- Job: by finger torque, press a ferrule onto a tube and against the floor of a fluid port. Datum: port floor, on the port's axis.
- Port: 1/4-28 UNF-2B, right hand, minor diameter at least 5.36 mm; its face is 6.4 to 8.5 mm above datum.
- Ferrule: flange from 0 to 2 mm; taper from 2 to 4.5 mm, 20° included, 3.6 mm at the tip.
- Tube: 3.18 mm outside, on the axis, right through the part; it must slide freely.
- Torque: 0.3 N m from two fingers at 30 N of tangential force each at most; 0.5 N m without damage. Further tightening must be possible if the joint creeps. Sideways: 50 N on the outer end.
- Room: 13 mm across; 15 mm above the port's face when tight.
- Exposure: 121 °C autoclave, alcohols, acetonitrile, dilute bleach; no pockets that hold liquid.
- Quantity: 50,000 a year.

Port depth varies by 2.1 mm, so the head never seats; rising torque ends the travel. A 10.2 mm shank keeps it clear of the deepest port's face.

- **Seat:** a 20° cone, 4.0 mm at the mouth, meets the ferrule with the nose 1.37 mm off its flange. One turn takes 0.91 mm and leaves some for retightening.
- **Nose:** 5.2 mm across, it enters the 5.36 mm minor diameter and leaves 0.6 mm of wall at the mouth.
- **Head:** 11.5 mm across needs 26 N a finger. It is solid, to hold no liquid, and its 3.9 mm wall is near the moulding limit.
- **Material:** PEEK bears the autoclave, the solvents and the bleach.
- **Process:** 50,000 a year justifies an injection mould. The straight flutes and 1° head taper draw along the axis, side slides form thread and neck, and the bore opens 0.5° toward the head for its pin. A flat, 0.1 mm deep, keeps the gate's stub out of the grip.

CAD program (FreeCAD, mm):

```python
"""Nut. Axis along z, from the head's end face to the nose."""

from math import ceil, cos, radians, sin, tan

import FreeCAD as App
import Part
from FreeCAD import Vector

LENGTH = 17.2
HEAD_D = 11.5  # at the outer chamfer's edge, where the mould parts
HEAD_L = 7
HEAD_DRAFT = 1
OUTER_CHAMFER = 0.7
INNER_CHAMFER = 0.6
CHAMFER_R = 0.4
RIBS = 32
RIB_R = 0.25
GROOVE_FROM = 0.85
GROOVE_DEPTH = 0.25
GROOVE_R = 0.3
GROOVE_DRAFT = 0.5
GATE_L = 2.4  # a plain flat on the far side takes the mould's gate
GATE_RECESS = 0.1  # keeps the cut stub within the head's diameter
THREAD_D = 6.35
PITCH = 25.4 / 28
CREST_D = 6.25  # class 2A: 6.160 to 6.325
PITCH_D = 5.69  # class 2A: 5.652 to 5.735
FLANK_ANGLE = 30
CREST_R = 0.11
ROOT_R = 0.17
RUN_OUT = 0.5
RUN_OUT_R = 1  # blends the neck into the first turn
SHANK_D = 5.2  # neck and nose; the nose is slimmed to pass the port's minor diameter of 5.36
NECK_L = 1.1
NECK_R = 0.5
NOSE_L = 1.5
NOSE_R = 0.15
BORE_D = 3.35  # at the seat's small end
BORE_DRAFT = 0.5  # opens toward the head
ENTRY_CHAMFER = 0.5  # leads the tube in
SEAT_D = 4  # at the mouth
SEAT_ANGLE = 10  # a side
MOUTH_R = 0.1  # leads the ferrule in
GATE_Y = HEAD_D / 2 - GATE_RECESS
THREAD_FROM = HEAD_L + NECK_L
THREAD_TO = LENGTH - NOSE_L
SEAT_Z = LENGTH - (SEAT_D - BORE_D) / 2 / tan(radians(SEAT_ANGLE))

ORIGIN = Vector(0, 0, 0)
Z_AXIS = Vector(0, 0, 1)


def head_radius(z):
    return HEAD_D / 2 - (z - OUTER_CHAMFER) * tan(radians(HEAD_DRAFT))


def rounded_face(corners):
    """A face in the XZ plane, from corners given as ((x, z), radius)."""
    points = [Vector(x, 0, z) for (x, z), radius in corners]
    arcs = []
    for i, (_, radius) in enumerate(corners):
        point = points[i]
        back = (points[i - 1] - point).normalize()
        ahead = (points[(i + 1) % len(points)] - point).normalize()
        half = back.getAngle(ahead) / 2
        middle = (back + ahead).normalize() * (radius / sin(half) - radius)
        arcs.append((point + back * (radius / tan(half)), point + middle, point + ahead * (radius / tan(half))))
    edges = []
    for i, (start, middle, end) in enumerate(arcs):
        edges.append(Part.LineSegment(arcs[i - 1][2], start).toShape())
        if corners[i][1]:
            edges.append(Part.Arc(start, middle, end).toShape())
    return Part.Face(Part.Wire(edges))


def groove(start):
    """One round-ended flute of the grip, from z = start; it runs out in the head's inner chamfer."""
    c = GROOVE_R * sin(radians(45))
    bottom, top = Vector(0, 0, 0), Vector(0, 0, HEAD_L)
    low, high = Vector(0, GROOVE_R, GROOVE_R), Vector(0, GROOVE_R, HEAD_L - GROOVE_R)
    outline = Part.Wire([
        Part.Arc(bottom, Vector(0, c, GROOVE_R - c), low).toShape(),
        Part.LineSegment(low, high).toShape(),
        Part.Arc(high, Vector(0, c, HEAD_L - GROOVE_R + c), top).toShape(),
        Part.LineSegment(top, bottom).toShape(),
    ])
    flute = Part.Face(outline).revolve(ORIGIN, Z_AXIS, 360)
    place = App.Placement(Vector(0, head_radius(start) - GROOVE_DEPTH + GROOVE_R, start),
                          App.Rotation(Vector(1, 0, 0), GROOVE_DRAFT))
    return flute.transformed(place.toMatrix())


def thread_turn():
    """One turn of the thread's groove: a vee with a round root, which also rounds the crests beside it."""
    half_height = PITCH / 4 / tan(radians(FLANK_ANGLE))
    root, crest = PITCH_D / 2 - half_height, PITCH_D / 2 + half_height
    vee = rounded_face([
        ((root, PITCH), 0), ((crest, PITCH / 2), CREST_R), ((root, 0), ROOT_R), ((crest, -PITCH / 2), CREST_R),
        ((root, -PITCH), 0), ((crest + CREST_R, -PITCH), 0), ((crest + CREST_R, PITCH), 0),
    ])
    vee = vee.common(Part.makeBox(THREAD_D, 2, 0.98 * PITCH, Vector(0, -1, -0.49 * PITCH)))
    helix = Part.Wire(Part.makeHelix(PITCH, PITCH, PITCH_D / 2))
    return helix.makePipeShell([vee.Faces[0].OuterWire], True, True)


entry = (BORE_D / 2 + SEAT_Z * tan(radians(BORE_DRAFT)), 0)
face = (HEAD_D / 2 - OUTER_CHAMFER, 0)
rim = (head_radius(HEAD_L - INNER_CHAMFER), HEAD_L - INNER_CHAMFER)
shoulder = (rim[0] - INNER_CHAMFER, HEAD_L)
neck, run_out = (SHANK_D / 2, HEAD_L), (SHANK_D / 2, THREAD_FROM)
nose, mouth = (SHANK_D / 2, LENGTH), (SEAT_D / 2, LENGTH)

# Head, shank, seat and bore
section = rounded_face([
    ((entry[0] - ENTRY_CHAMFER * sin(radians(BORE_DRAFT)), ENTRY_CHAMFER * cos(radians(BORE_DRAFT))), 0),
    ((entry[0] + ENTRY_CHAMFER, 0), 0),
    (face, CHAMFER_R),
    ((HEAD_D / 2, OUTER_CHAMFER), 0),
    (rim, CHAMFER_R),
    (shoulder, CHAMFER_R),
    (neck, NECK_R),
    (run_out, RUN_OUT_R),
    ((CREST_D / 2, THREAD_FROM + RUN_OUT), 0),
    ((CREST_D / 2, THREAD_TO - RUN_OUT), 0),
    ((SHANK_D / 2, THREAD_TO), 0),
    (nose, NOSE_R),
    (mouth, MOUTH_R),
    ((BORE_D / 2, SEAT_Z), 0),
])
nut = section.revolve(ORIGIN, Z_AXIS, 360)

# Ribbed grip; the first and last flutes begin past the gate's flat
starts = [GROOVE_FROM + GATE_L, *[GROOVE_FROM] * (RIBS - 2), GROOVE_FROM + GATE_L]
nut = nut.cut([groove(z).rotated(ORIGIN, Z_AXIS, (k + 0.5) * 360 / RIBS) for k, z in enumerate(starts)])
# The flutes' outlines are the only edges that are neither straight nor circular
nut = nut.makeFillet(RIB_R, [e for e in nut.Edges if not isinstance(e.Curve, (Part.Line, Part.Circle))])
gate = Part.makeBox(HEAD_D, HEAD_L, 2 * HEAD_L, Vector(-HEAD_D / 2, 0, -HEAD_L))
gate_place = App.Placement(Vector(0, GATE_Y, OUTER_CHAMFER), App.Rotation(Vector(1, 0, 0), HEAD_DRAFT))
nut = nut.cut(gate.transformed(gate_place.toMatrix()))

# Thread
turns = ceil((THREAD_TO - THREAD_FROM) / PITCH)
turn = thread_turn().rotated(ORIGIN, Z_AXIS, 180)
nut = nut.cut([turn.translated(Vector(0, 0, THREAD_FROM + (k - 0.5) * PITCH)) for k in range(turns)])

result = nut
Part.show(result)
```
